In a pipette's nose, this part guides the nozzle's 3.95 mm steel tube, which carries a tip 62 mm ahead of the nose and retreats up to 4 mm when that is pushed on with 25 N, and the tail of the ejector sleeve around it, 15.2 mm outside at its end, 15.8 at 12, and 12.1 mm inside at its tightest. Distances run back along the tube's axis from the nose: the tube's spring (5.8 mm outside) bears at 8 and the sleeve's spring (11.7 mm, wire 0.9) at 24; the sleeve ends at 39, moving 6 mm forward and 0.5 mm back; the tube has flats 3.1 mm apart from 27.9, which must stop it turning and end its retreat, and a clip, 6 mm outside, which rests on the housing's back at 41 and holds the tube against its spring; and a flat T-shaped latch, 1.5 mm thick, stem 3 and head 6.4 mm wide, slides across the axis at 31, its 7.2 mm spring bearing 10.2 mm above the axis. Two screws, 12 mm to each side, 8.5 mm below the axis and 39.6 mm back, tilt 21° to it; 10,000 a year.

Tube, sleeve and latch all rub here, so the housing is acetal and needs no bushes.

- The tube's guide is moulded small and reamed to 4.0 mm. It runs from 8 to the latch's slot at 30, and the flats leave at least 19.8 mm of it in use, so 0.05 mm of play lets the nozzle move only 0.2 mm each way at 70 mm ahead of the guide.
- Behind the slot the passage narrows to 3.25 mm between flats. It keys the tube, and its front wall meets the shoulders of the flats after 4 mm.
- The outer barrel is 19.2 mm across. Its floor at 39.5 stops the sleeve.
- Six ribs round the guide carry the sleeve's spring at 24.
- The latch's slot is 1.7 mm wide and opens below the axis, to let the T in. A collar above it centres the latch's spring.
- Two lugs seat the front in the nose, and two ears, tilted 21°, take the screws.

Two slides form the lugs, collar and slot.

CAD program (build123d, mm):

```python
"""Nozzle housing, built with z running back from the nose along the tube's axis and x up.

So DOWN points to the nose here, and FRONT points down. The body's rows and the nose screws have axes of their own, with z up.
"""

from functools import cache
from math import radians, tan
from build123d import *

WALL = 2
DRAFT = 0.6
CLEAR = 2.4
NOSE_X, NOSE_Z, NOSE_R, SLOPE = -47, 110.7, 10.5, 21
NOSE_T = 4.5  # the ring inside the nose that stops the sleeve
NOZZLE = Plane((NOSE_X, 0, NOSE_Z), x_dir=(0, 0, 1), z_dir=(1, 0, 0)).rotated((0, -SLOPE, 0))  # z runs back along the nozzle
CHIN, BROW = (NOZZLE.from_local_coords((r, 0, 0)) for r in (-NOSE_R, NOSE_R))
ROWS = [  # from the floor, up the grip and round into the nose: front x z, widest x z, half width, rear x z, fullness front and rear
    (-35, 0, 6.5, 0, 25, 32, 0, 0.4, 0.85),
    (-38, 8, 6, 8, 27, 40, 8, 0.4, 0.85),
    (-40.5, 15, 4.5, 15, 28, 51, 15, 0.39, 0.82),
    (-41, 22, 2, 22, 28.5, 48.5, 22, 0.39, 0.74),
    (-40.5, 29, 0, 29, 28.5, 44, 29, 0.39, 0.66),
    (-39.5, 35, 0, 35, 28, 33.5, 35, 0.41, 0.59),
    (-38.5, 42, 1, 42, 24.5, 24, 42, 0.47, 0.55),
    (-35.5, 50, 3, 50, 21, 22.5, 50, 0.53, 0.55),
    (-31.5, 60, 5, 60, 19.5, 23.5, 60, 0.55, 0.55),
    (-24.5, 70, 6.5, 71, 18.5, 25, 71, 0.55, 0.55),
    (-22, 80, 8, 83, 18, 26, 83, 0.55, 0.55),
    (-22.5, 88.5, 9, 96, 18, 27, 96, 0.55, 0.55),
    (-24, 95.5, 8.5, 108, 18, 27.5, 109, 0.58, 0.55),
    (-25.5, 99.5, 7.5, 118, 17.7, 28, 122, 0.62, 0.55),
    (-27, 100.5, 6.5, 124, 17.5, 28.5, 134, 0.65, 0.6),
    (-28.2, 100.6, 5, 127.5, 17.3, 29, 141.5, 0.66, 0.62),
    (-29.4, 100.7, 2.5, 129, 17.1, 18.5, 144, 0.65, 0.63),
    (-30.6, 100.7, -1, 128.5, 16.8, 9, 149, 0.64, 0.62),
    (-31.8, 100.7, -5, 127, 16.5, -0.5, 146, 0.63, 0.62),
    (-33.2, 100.7, -11, 124.5, 16, -12.5, 150, 0.61, 0.59),
    (-35.5, 100.7, -20, 121, 15, -24, 137, 0.59, 0.58),
    (-39, 100.8, -33, 116, 13, -38, 130.5, 0.57, 0.56),
    (CHIN.X, CHIN.Z, NOSE_X, NOSE_Z, NOSE_R, BROW.X, BROW.Z, 0.55, 0.55)]
SLEEVE_TAIL = 39
OVERTRAVEL = 0.5
GUIDE_D = 4
HOUSING_FROM, HOUSING_BACK, HOUSING_R, GUIDE_FROM, RIBS_FROM = 13, 41, 9.6, 8, 24
LATCH_AT = Plane(NOZZLE.from_local_coords((0, 0, LATCH_AT := 31)), x_dir=NOZZLE.z_dir, z_dir=NOZZLE.x_dir)
LATCH_T = 1.5
LATCH_STEM = 3
LATCH_HEAD = 6.4
LATCH_PLAY = 0.2
FLATS = 3.1
LATCH_FOOT = 4.5
LATCH_WING = 7.2
LATCH_UP = 7.9
LATCH_SEAT = 10.2
LATCH_COLLAR = 14.5
LATCH_TOP = 21.3
NOSE_SCREWS, NOSE_FACE = [(12, 117), (-12, 117)], (-8, -6, -4)


@cache
def row(u):
    """The rows blended smoothly; u counts rows."""
    rows = [[2 * a - b for a, b in zip(ROWS[0], ROWS[1])], *ROWS, [2 * a - b for a, b in zip(ROWS[-1], ROWS[-2])]]
    i = max(0, min(int(u), len(ROWS) - 2))
    t = u - i
    shares = ((1 - t) ** 3, 3 * t**3 - 6 * t * t + 4, -3 * t**3 + 3 * t * t + 3 * t + 1, t**3)
    return [sum(s * v for s, v in zip(shares, column)) / 6 for column in zip(*rows[i:i + 4])]


def spot(u, v):
    """A point of the body's right side; v runs from -1 at the front through 0 at the widest line to 1 at the rear."""
    fx, fz, mx, mz, half, rx, rz, front, rear = row(u)
    x, z, full = (fx, fz, front) if v < 0 else (rx, rz, rear)
    t = 1 - abs(v)
    b = ((1 - t) ** 3, 3 * t * (1 - t) ** 2, 3 * t * t * (1 - t), t**3)
    out = b[0] + b[1] + b[2] * full
    return Vector(mx + (x - mx) * out, half * (b[1] * (0.55 + full) / 2 + b[2] + b[3]), mz + (z - mz) * out)


def under(u, v, depth):
    """The point that lies depth under the skin; the floor and the nose stay flat."""
    inward = (spot(u, v + 1e-4) - spot(u, v - 1e-4)).cross(spot(u + 1e-4, v) - spot(u - 1e-4, v)).normalized()
    end = {0: Vector(0, 0, 1), len(ROWS) - 1: NOZZLE.z_dir}.get(u, Vector())
    inward -= end * inward.dot(end)
    p = spot(u, v) + inward * (depth / inward.length**2)
    return Vector(p.X, p.Y * (abs(v) < 1), p.Z)


@cache
def skin(depth=0):
    """The whole body, or the body less a skin of that depth."""
    points = [[under(i / 4, j / 16, depth) for j in range(-16, 17)] for i in range(4 * len(ROWS) - 3)]
    side = Face.make_surface_from_array_of_points(points, tol=0.03, min_deg=3)
    ends = [Face(Wire([edge, edge.mirror(Plane.XZ)])) for edge in side.edges() if edge.center().Y > 1]
    return Solid(Shell([side, side.mirror(Plane.XZ), *ends]))


def pin(at, way, d, length, draft=DRAFT):
    """A round boss or hole, d across at its start; it narrows by the draft, or widens if that is negative."""
    plane = Plane(at, z_dir=way)
    return Solid.make_cone(d / 2, d / 2 - length * tan(radians(draft)), length, plane) if draft else Solid.make_cylinder(d / 2, length, plane)


DOWN = (0, 0, -1)
FRONT = (-1, 0, 0)


@cache
def room():
    return skin(WALL).split(Plane.XY.offset(WALL)) - pin(NOZZLE.offset(NOSE_T).origin, -NOZZLE.z_dir, 30, 8, 0)


def latch_outline(play=0, foot=LATCH_FOOT):
    """Across and up. The shoulders slope with the sleeve's bore, so that each wing lets go over its whole width."""
    stem, head = (LATCH_STEM + play) / 2, (LATCH_HEAD + play) / 2
    right = [(head, foot), (head, LATCH_WING), (stem, LATCH_UP), (stem, LATCH_TOP)]
    return right + [(-y, h) for y, h in reversed(right)]


def latch_way():
    """The slot that guides the latch, and widens below the axis to let it in."""
    with BuildPart() as way:
        with BuildSketch(Plane((0, 0, LATCH_AT), x_dir=(0, 1, 0), z_dir=DOWN)):
            Polygon(*latch_outline(LATCH_PLAY, 0), align=None)
        extrude(amount=(LATCH_T + LATCH_PLAY) / 2, both=True)
        extrude(way.faces().sort_by(Axis.X)[0], amount=HOUSING_R + 1, taper=-DRAFT)
    return way.part


def block(*size):
    with BuildPart() as piece:
        Box(*size, align=(Align.CENTER, Align.CENTER, Align.MIN))
    return piece.part


floor, to_unit = SLEEVE_TAIL + OVERTRAVEL, NOZZLE.location.inverse()
with BuildPart() as ears:
    with BuildSketch(Plane.XY.offset(30)):
        for y, z in NOSE_SCREWS:
            p = NOZZLE.to_local_coords(Vector(NOSE_FACE[0] + 1, y, z))
            SlotArc(Edge.make_line((p.X, p.Y * 0.93), (p.X / 2.5, p.Y / 2)), 6)
            with Locations((p.X, p.Y)):
                SlotOverall(CLEAR + 0.7, CLEAR, mode=Mode.SUBTRACT)
    extrude(amount=20)
    plate = to_unit * Solid.make_box(NOSE_FACE[1] - NOSE_FACE[0], 60, 60, Plane((NOSE_FACE[0], -30, 90)))
    add(plate + Pos(-1, 0, HOUSING_BACK - 1) * block(3, 18, 2), mode=Mode.INTERSECT)
with BuildPart() as lugs:  # they seat the housing's front in the nose
    with BuildSketch(Plane.YZ):
        with Locations((0, HOUSING_FROM)):
            Rectangle(3, 2, align=(Align.CENTER, Align.MIN))
    extrude(amount=16, both=True, taper=DRAFT)
    add(to_unit * room(), mode=Mode.INTERSECT)
with BuildPart() as housing:
    add([pin((0, 0, HOUSING_BACK), DOWN, 2 * HOUSING_R, HOUSING_BACK - HOUSING_FROM), ears.part, lugs.part])
    add([pin((LATCH_SEAT, 0, LATCH_AT), FRONT, 8.4, 3, -1), pin((LATCH_COLLAR, 0, LATCH_AT), FRONT, 5.5, 5, -1)])
    add(pin((0, 0, floor), DOWN, 15.5, 30, -DRAFT), mode=Mode.SUBTRACT)
    add([pin((0, 0, floor), DOWN, 7.2, floor - GUIDE_FROM), pin((0, 0, floor), DOWN, 8.6, floor - RIBS_FROM - 1)])
    with BuildSketch(Plane.XY.offset(floor)):  # the ejector spring bears on these ribs, and the upper one guides the latch's foot
        for angle in (0, 60, 120):
            Rectangle(12, 1.5, rotation=angle)
    extrude(amount=RIBS_FROM - floor, taper=DRAFT)
    add(pin((0, 0, LATCH_AT), DOWN, GUIDE_D, LATCH_AT, 0), mode=Mode.SUBTRACT)
    with BuildSketch(Plane.XY.offset(LATCH_AT)):
        Circle(GUIDE_D / 2 + 0.1)
        Rectangle(GUIDE_D + 1, FLATS + 0.15, mode=Mode.INTERSECT)
    extrude(amount=HOUSING_BACK - LATCH_AT, taper=-DRAFT, mode=Mode.SUBTRACT)
    add(latch_way(), mode=Mode.SUBTRACT)

result = housing.part
```
